This is the base of a 70 mm wide, IP65 electronics compartment, 4,000 a year, on a servo motor's flat deck (height 0; x from the mounting face, y from the centreline), held by M4 screws at x 63 and 148, y ±15, with lead openings at x 49, 124 and 170. The deck is 47 mm wide, with shoulders 3.5 mm below it, and holds an O-ring that passes inside the front lid screws. Two 2.5 mm dowels at (57, 8) and (160, −13) place the base. It carries a power board at height 9.3 on M3 screws at (61, ±25.5), (137, ±25.5) and (159.5, 0), and cools a 36 x 22.7 mm inverter module, base at 5.5, centred at (90, 0) on M3 screws at x 74 and 106, and, through the board, a 2.7 W resistor at (160.3, −13.5). Behind the deck's end at x 181 it holds a downward socket at x 203.5 with an 11 x 22 mm neck and M3 screws at y ±15, and on top a lid with a 1.5 mm gasket and M4 screws at (45.5, ±19.5), (154, ±28) and (214, ±30). An M4 screw at (176, −23), height 9.3, holds the earth lug.

Bosses, heat pads and an overhang in one sealed part suit an A380 die casting. The faces that seal, cool or carry boards are milled, except the socket's seat, which stays as cast.

The floor over the deck is 3.5 mm thick. The module's pad is 41 x 17 mm, narrower than the module, which keeps its live pins over 4 mm from earthed metal along the surface. A pedestal with a top of 8.1 x 9.6 mm rises to 1.6 mm below the board and takes the resistor's heat through a soft pad.

The rim has a rebate 1.2 mm deep inside a 1.2 mm lip. The lid lands on the lip, so the gasket is always squeezed by 20% however hard the screws are turned. The overhang's floor is only 2.5 mm thick, but its rear corners are solid for 7 mm up to the rim, and ears under them bring the rear screws' threads to 8.5 mm.

The part in CadQuery (millimetres):

```python
"""Tray. x runs from the mounting face and y from the centreline; the deck, height 0 in the text, lies at z = 74.5."""

import math
import cadquery as cq

SIZE = 70
HALF = SIZE / 2
LENGTH = 219
STOCK = 0.5  # on the machined faces of die castings
CAST_R = 0.8  # inside corners of die castings
PITCH = {3: 0.5, 4: 0.7}
CLEAR = {3: 3.4, 4: 4.5}
DOWEL_D = 2.5
HOUSING_END_S = 181
FLUTE = 23.5
SHOULDER_Z, DECK_Z = 71, 74.5
WAYS = [(49, 8, 8), (124, 9, 24), (170, 8, 16)]  # x, length, width in the tray: brake, motor and encoder leads
TRAY_SCREWS = [(x, y) for x in (63, 148) for y in (-15, 15)]
TRAY_DOWELS = [(57, 8), (160, -13)]
TRAY_X, SEAM_Z, CORNER_R, CASE_DRAFT = 37, 85, 2.5, 1.5
SKIRT_Y, SKIRT_Z = 31, SHOULDER_Z + 0.2
TRAY_WALL = 4.6
BOSS_D = 11
FLOOR_Z = 78
OVERHANG_Z, OVERHANG_FLOOR_Z, EAR_Z = 78, 80.5, 76.5
LID_GASKET_T, SQUEEZE, LIP_W = 1.5, 0.2, 1.2
REBATE_Z = SEAM_Z - LID_GASKET_T * (1 - SQUEEZE)
FRONT_SCREWS = [(45.5, -19.5), (45.5, 19.5)]
MID_SCREWS = [(154, -28), (154, 28)]
REAR_SCREWS = [(214, -30), (214, 30)]
LID_SCREWS = FRONT_SCREWS + MID_SCREWS + REAR_SCREWS
NOTCH_X, NOTCH_Y = 209.5, 25.5
POWER_Z = REBATE_Z
SPACERS = [(x, y) for x in (61, 137) for y in (-25.5, 25.5)]
POWER_SCREW, EARTH_SCREW = (159.5, 0), (176, -23)
MODULE, MODULE_AT, MODULE_Z, MODULE_HOLES = (36, 22.7, 3.1), (90, 0), 80, 32
MODULE_PAD_W = 17
MODULE_SCREWS = [(MODULE_AT[0] + side * MODULE_HOLES / 2, MODULE_AT[1]) for side in (-1, 1)]
THERMAL_PAD_T = 2
PAD_SQUEEZE = 0.4
DAMPER_X, DAMPER_Y = 160.3, -13.5  # the bus's damping resistor
PEDESTAL_L, PEDESTAL_W = 8.5, 10  # takes the damper's heat from a self-adhesive, insulating pad under the power board
PEDESTAL_Z = POWER_Z - THERMAL_PAD_T + PAD_SQUEEZE
SOCKET_X = 203.5
SOCKET_NECK = (11, 22)
SOCKET_SCREW_Y = 15
SOCKET_SCREWS = [(SOCKET_X, -SOCKET_SCREW_Y), (SOCKET_X, SOCKET_SCREW_Y)]


def both_sides(points):
    """A closed outline from its half on +y, listed from front to rear."""
    return [(x, -y, *r) for x, y, *r in points] + points[::-1]


def corners(points):
    """For each corner (x, y[, radius]) of a closed outline: the start, middle and end of its arc."""
    out = []
    for before, corner, after in zip(points[-1:] + points, points, points[1:] + points[:1]):
        p, radius = complex(*corner[:2]), corner[2] if len(corner) > 2 else 0
        a, b = p - complex(*before[:2]), complex(*after[:2]) - p
        a, b = a / abs(a), b / abs(b)
        bend = math.atan2((b / a).imag, (b / a).real)
        reach = radius * math.tan(abs(bend) / 2)
        centre = p - a * reach + a * 1j * math.copysign(radius, bend)
        middle = centre + radius * (p - centre) / abs(p - centre) if radius else p
        out.append([(q.real, q.imag) for q in (p - a * reach, middle, p + b * reach)])
    return out


def outline(points, z=0, plane="XY"):
    """A closed wire from corners (x, y[, radius])."""
    path = corners(points)
    at = path[-1][2]
    wire = cq.Workplane(plane, origin=(0, 0, z)).moveTo(*at)
    for start, middle, end in path:
        if math.dist(at, start) > 1e-6:
            wire = wire.lineTo(*start)
        if start != end:
            wire = wire.threePointArc(middle, end)
        at = end
    return wire.close()


def drafted(points, z0, z1, taper):
    """A solid from an outline at z0, narrowing towards z1."""
    root = outline(points, z0).val()
    end = root.offset2D(-abs(z1 - z0) * math.tan(math.radians(taper)), "intersection")[0]
    return cq.Workplane(obj=cq.Solid.makeLoft([root, end.moved(cq.Location((0, 0, z1 - z0)))], True))


def oblong(x0, x1, half, r=0):
    return both_sides([(x0, half, r), (x1, half, r)])


def revolved(profile):
    """A solid of revolution about z from corners (radius, z[, fillet])."""
    return outline(profile, plane="XZ").revolve(360, (0, 0, 0), (0, 1, 0))


def placed(body, points, z=0):
    return cq.Workplane("XY", origin=(0, 0, z)).pushPoints(points).eachpoint(lambda loc: body.val().moved(loc), True)


def tapped(m, depth):
    """A blind tapped hole from z = 0 down, drilled two pitches deeper."""
    core, drill = m - PITCH[m], depth + 2 * PITCH[m]
    return revolved([(0, 0), (0, -drill - 0.3 * core), (core / 2, -drill), (core / 2, -depth), (m / 2, -depth), (m / 2, 0)])


def cones(points, d, mouth, end, draft=2.5):
    """Cored holes, d across at their mouth."""
    cone = revolved([(0, mouth), (d / 2, mouth), (d / 2 - abs(end - mouth) * math.tan(math.radians(draft)), end), (0, end)])
    return placed(cone, points)


THREAD_DEPTH = {"earth": 5.8, "board": 5.2, "lid": 7.6}


def way_outline(x, length, width):
    return oblong(x - length / 2, x + length / 2, width / 2, 4)


def room_outline(wall, boss):
    """The inside of tray, lid or gasket: it keeps wall from the outside, and boss from the middle of each lid screw."""
    (front_x, front_y), (mid_x, mid_y), (rear_x, rear_y) = FRONT_SCREWS[1], MID_SCREWS[1], REAR_SCREWS[1]
    side, end, r = HALF - wall, LENGTH - wall, boss - 0.6
    return both_sides([(TRAY_X + wall, front_y - boss, 1.5), (front_x + boss, front_y - boss, r), (front_x + boss, front_y + boss, r), (TRAY_X + wall, front_y + boss, 1.5), (TRAY_X + wall, side, 2),
                       (mid_x - boss, side, 1.5), (mid_x - boss, mid_y - boss, r), (mid_x + boss, mid_y - boss, r), (mid_x + boss, side, 1.5),
                       (rear_x - boss - 2, side, 1.5), (rear_x - boss - 2, rear_y - boss - 2, r), (end, rear_y - boss - 2, 1.5)])


def rebate_outline():
    """The seat of the lid's gasket, inside the lip and clear of the rear screws."""
    x, y = NOTCH_X + 1, NOTCH_Y + 1
    return both_sides([(TRAY_X + LIP_W, HALF - LIP_W, 3.3), (x, HALF - LIP_W, 3.3), (x, y, 3), (LENGTH - LIP_W, y, 3.3)])


def bosses(points, d, z0, z1, taper=3, blend=CAST_R):
    """Drafted bosses, blended into a wall at z0, d across at their end z1."""
    root, sunk = d / 2 + abs(z1 - z0) * math.tan(math.radians(taper)), z0 - math.copysign(0.4, z1 - z0)
    boss = revolved([(0, sunk), (root + 1.2 * blend, sunk), (root + 1.2 * blend, z0), (root, z0, blend), (d / 2, z1), (0, z1)])
    return placed(boss, points)


def rim_edges(body):
    """Where the walls of a body under construction meet its bottom."""
    faces = body.faces().vals()
    walls = [e for f in faces if abs(f.normalAt().z) < 0.1 for e in f.Edges()]
    return [e for f in faces if f.normalAt().z < -0.5 for e in f.Edges() if any(e.isSame(w) for w in walls)]


LAND_Y = FLUTE + 0.5
BOARD_BOSSES = SPACERS + [POWER_SCREW]
MODULE_PAD = oblong(MODULE_AT[0] - MODULE[0] / 2 - 2.5, MODULE_AT[0] + MODULE[0] / 2 + 2.5, MODULE_PAD_W / 2, 2)
PEDESTAL = [(x, y + DAMPER_Y, r) for x, y, r in oblong(DAMPER_X - PEDESTAL_L / 2, DAMPER_X + PEDESTAL_L / 2, PEDESTAL_W / 2, 1.5)]


def socket_neck(play=0.0):
    return oblong(SOCKET_X - SOCKET_NECK[0] / 2 - play, SOCKET_X + SOCKET_NECK[0] / 2 + play, SOCKET_NECK[1] / 2 + play, 2)


def tray_casting():
    top, bottom, roof, step = SEAM_Z + STOCK, SKIRT_Z - STOCK, DECK_Z + 0.6, HOUSING_END_S
    body = drafted(oblong(TRAY_X, LENGTH, HALF, CORNER_R), top, bottom, CASE_DRAFT)

    # underside: a channel between the skirts, and the overhang with an ear under each rear screw
    ears = both_sides([(step + 0.3, SIZE), (NOTCH_X, SIZE), (NOTCH_X, NOTCH_Y, 4), (2 * LENGTH, NOTCH_Y)])
    body = (
        body.cut(drafted(oblong(0, step + 5, SKIRT_Y + 0.3), bottom, roof, 4))
        .cut(drafted(oblong(step, 2 * LENGTH, SIZE), bottom, EAR_Z, 3))
        .cut(drafted(ears, EAR_Z, OVERHANG_Z, 3))
        .union(drafted(oblong(TRAY_X + 0.6, step - 0.2, LAND_Y, 2), roof, DECK_Z - STOCK, 5))
        .union(cones([(px, py + math.copysign(0.6, py)) for px, py in MID_SCREWS], 8.4, roof + 0.5, SHOULDER_Z + 1, 3))
    )

    # inside
    overhang = [(step - 5, FLOOR_Z), (LENGTH, FLOOR_Z), (LENGTH, OVERHANG_FLOOR_Z), (step - 2, OVERHANG_FLOOR_Z)]
    room = drafted(room_outline(TRAY_WALL - 0.2, BOSS_D / 2 - 0.5), top, FLOOR_Z, 3)
    room = room.cut(outline(overhang, plane="XZ").extrude(HALF, both=True))
    room = room.newObject(rim_edges(room)).fillet(CAST_R)
    body = body.cut(room).union(bosses(BOARD_BOSSES, 7, FLOOR_Z, POWER_Z + STOCK))
    for x, y in SPACERS:  # webs to the wall
        web = [(px, py + math.copysign(3.5, y) + y, r) for px, py, r in oblong(x - 2.5, x + 2.5, 3, 1)]
        body = body.union(drafted(web, FLOOR_Z, POWER_Z + STOCK, 3))
    body = body.union(drafted(MODULE_PAD, FLOOR_Z, MODULE_Z + STOCK, 5))
    body = body.union(drafted(PEDESTAL, FLOOR_Z, PEDESTAL_Z + STOCK, 3))
    pedestal_root = cq.selectors.BoxSelector(
        (DAMPER_X - PEDESTAL_L / 2 - 0.5, DAMPER_Y - PEDESTAL_W / 2 - 0.5, FLOOR_Z - 0.1),
        (DAMPER_X + PEDESTAL_L / 2 + 0.5, DAMPER_Y + PEDESTAL_W / 2 + 0.5, FLOOR_Z + 0.1),
        boundingbox=True,
    )
    body = body.edges(pedestal_root).fillet(CAST_R)
    body = body.union(bosses([EARTH_SCREW], 9, FLOOR_Z, POWER_Z + STOCK))
    body = body.cut(cones(LID_SCREWS + [EARTH_SCREW], 3.1, top, FLOOR_Z, 3))
    for way in WAYS:
        body = body.cut(outline(way_outline(*way), bottom).extrude(FLOOR_Z - bottom))
    return body.cut(outline(socket_neck(0.2), OVERHANG_Z).extrude(OVERHANG_FLOOR_Z - OVERHANG_Z))


part = (
    tray_casting()
    .cut(outline(oblong(0, 2 * LENGTH, SIZE), SEAM_Z).extrude(1))
    .cut(outline(oblong(0, 2 * LENGTH, SIZE), SKIRT_Z).extrude(-1))
    .cut(outline(oblong(0, LENGTH, LAND_Y + 0.2), DECK_Z).extrude(-1))
    .cut(outline(rebate_outline(), REBATE_Z).extrude(SEAM_Z - REBATE_Z))
    .cut(outline(MODULE_PAD, MODULE_Z).extrude(1))
    .cut(outline(PEDESTAL, PEDESTAL_Z).extrude(1))
)
for d, points in ((CLEAR[4], TRAY_SCREWS), (CLEAR[3], SOCKET_SCREWS), (DOWEL_D + 0.1, TRAY_DOWELS), (3, MODULE_SCREWS), (4, FRONT_SCREWS + REAR_SCREWS)):
    part = part.cut(cq.Workplane("XY", origin=(0, 0, SHOULDER_Z)).pushPoints(points).circle(d / 2).extrude(SEAM_Z - SHOULDER_Z))
part = (
    part.cut(placed(tapped(4, THREAD_DEPTH["lid"]), MID_SCREWS, REBATE_Z))
    .cut(placed(tapped(4, THREAD_DEPTH["earth"]), [EARTH_SCREW], POWER_Z))
    .cut(placed(tapped(3, THREAD_DEPTH["board"]), BOARD_BOSSES, POWER_Z))
)

result = part
```
